Soup and crumbs must stay out of a powered fork's handle where its arm comes through the front, although the arm swings 6° each way on both axes, five times a second. With the arm's shoulder face as datum, the tilt axis lies 11.5 mm behind and the sideways axis 18.5; the handle's opening, split at mid-height between two shells that close over the rim, is 30 x 17.4 with R8 corners and has a groove 2 deep from −1.3 to +0.7, and a steel ring 0.5 thick, reaching from 0.5 inside the opening's outline to 0.8 outside, is there to stiffen the rim. The arm is 9.4 x 7.2 with R1.5 corners, its middle lies 0.3 above the opening's, its shoulder stands 1 mm proud (1.3 on the underside), a clamping sleeve ends 1.4 ahead of the shoulder, and a flat cover begins at 6.1; flexing may cost the drives no more than 0.03 N m sideways and 0.01 in tilt. Make it for 20,000 handles a year.

At the seal the arm moves 18.5 × sin 6° = 1.9 mm sideways and 1.2 mm up or down. A single fold can follow that without stretching much. I press it in silicone of 30 Shore A, 0.4 mm thick (0.3 where its legs slant most), to keep the torque low. At 6° on both axes at once, the cover comes back 1.7 mm over a corner of the fold's crest. A crest 4.7 ahead of the shoulder would lie only 1.4 mm short of the cover with the arm straight, and the cover would press on it by 0.3. So the crest lies 3.9 ahead of the shoulder, 2.2 short of the cover, and stays 0.5 clear. The longer fold, in silicone 0.5 mm thick, would take an estimated 0.019 and 0.006 N m. Shortening its legs from 4.2 mm to 3.4 could raise that (4.2 / 3.4)³ = 1.9 times, to 0.036 and 0.011 N m, which is over both limits. Silicone of 0.4 mm cuts the stiffness in bending to 0.8³ = 0.51 and the torque to about 0.018 and 0.006 N m; this estimate is still to be tested.

The rim is a band 1.5 thick, moulded with a slot for the steel ring, so it slides into the groove without buckling. Outside the ring there is 1.5 mm of rubber, 0.3 more than the groove leaves: a squeeze of 20% on the groove's floor.

The inner edge is a bead 1.8 thick, which the clamping sleeve presses to 1.4, or by 22%. Its hole is 0.15 undersize all round and hugs the arm during assembly. The rim's slot is an undercut, but soft silicone strips off the core.

The model, in CadQuery:

```python
"""Membrane. y runs forward from the handle's rear tip, so the arm's shoulder face lies at y = 66.5; z runs up from the middle of the opening."""

import cadquery as cq

MOUTH_W, MOUTH_H, MOUTH_R = 30, 17.4, 8
RIM_W = 2
RIM_Y = 65.2
HUB_Y, HUB_WALL = 66.5, 1  # the membrane's bead lies against a shoulder that stands at least that high all round the arm
SPINE_ROOT = (HUB_Y, 9.4, -3.3, 3.9, 1.5)
COVER_Y = 72.6
FILM = 0.4  # silicone of 30 Shore A; thin, since the fold is short
BAND_Y, BAND_T, BAND_EDGE = 65.45, 1.5, 0.3  # the rim is a band round a steel ring, and slides into its groove with play
RING_T, RING_IN, RING_OUT = 0.5, -0.5, 0.8  # the ring's edges, from the mouth's outline
FOLD_OUT = [(BAND_Y + BAND_T, 28.6, -8.2, 8.3, 7.4), (70.4, 23.8, -7.8, 8.1, 6.8)]  # the crest stays clear of the cover at full swing on both axes
FOLD_IN = [(HUB_Y + FILM, 13.2, -4.8, 5.4, 3), (70.4, 19.4, -6.1, 6.5, 5)]  # at the crest it leaves the clamping sleeve its swing
HUB_L, HUB_STRETCH = 1.8, 0.15  # the bead round the arm, which the clamping sleeve presses against the arm's shoulder
RIM_SQUEEZE = 0.3


def outline(row, grow=0):
    """The rounded rectangle of a row, as a sketch in x and z."""
    _, width, low, high, corner = row
    return (
        cq.Sketch()
        .push([(0, (low + high) / 2)])
        .rect(width + 2 * grow, high - low + 2 * grow)
        .reset()
        .vertices()
        .fillet(corner + grow)
        .reset()
    )


def bar(rows, grow=0):
    """A solid along y through rounded rectangles, from rows of y, width, bottom, top and corner radius."""
    sections = [outline(row, grow).moved(cq.Location((0, 0, -row[0]))) for row in rows]
    return cq.Workplane("XZ").placeSketch(*sections).loft(ruled=True)


def straight(row, start, end, grow=0):
    """The rounded rectangle of a row, drawn out from one y to another."""
    return cq.Workplane("XZ", origin=(0, end, 0)).placeSketch(outline(row, grow)).extrude(end - start)


def grown(row, y, by):
    """The rounded rectangle of a row, at another y and larger all round."""
    _, width, low, high, corner = row
    return (y, width + 2 * by, low - by, high + by, corner + by)


MOUTH = (0, MOUTH_W, -MOUTH_H / 2, MOUTH_H / 2, MOUTH_R)


def make_seal_ring():
    """It stiffens the membrane's rim, so that the shells can close over it."""
    start = BAND_Y + (BAND_T - RING_T) / 2
    return straight(MOUTH, start, start + RING_T, RING_OUT).cut(straight(MOUTH, RIM_Y, COVER_Y, RING_IN))


def make_membrane():
    (start, *outer), (crest, *crown) = FOLD_OUT
    reach = RIM_W + RIM_SQUEEZE
    return (
        bar([
            grown(MOUTH, BAND_Y, reach - BAND_EDGE),
            grown(MOUTH, BAND_Y + BAND_EDGE, reach),
            grown(MOUTH, start - BAND_EDGE, reach),
            grown(MOUTH, start, reach - BAND_EDGE),
        ])
        .cut(straight(MOUTH, RIM_Y, start - FILM))
        .cut(make_seal_ring())
        .union(bar(FOLD_OUT))  # outer leg and crest
        .cut(bar([(start - FILM, *outer), (start, *outer), (crest - FILM, *crown)], -FILM))
        .union(bar([(y - FILM, *rest) for y, *rest in FOLD_IN], FILM))  # inner leg
        .cut(bar([*FOLD_IN[:-1], (crest - FILM, *FOLD_IN[-1][1:]), FOLD_IN[-1]]))
        .union(straight(SPINE_ROOT, HUB_Y, HUB_Y + HUB_L, HUB_WALL))  # bead
        .cut(straight(SPINE_ROOT, RIM_Y, COVER_Y + 1, -HUB_STRETCH))
    )


result = make_membrane()
```
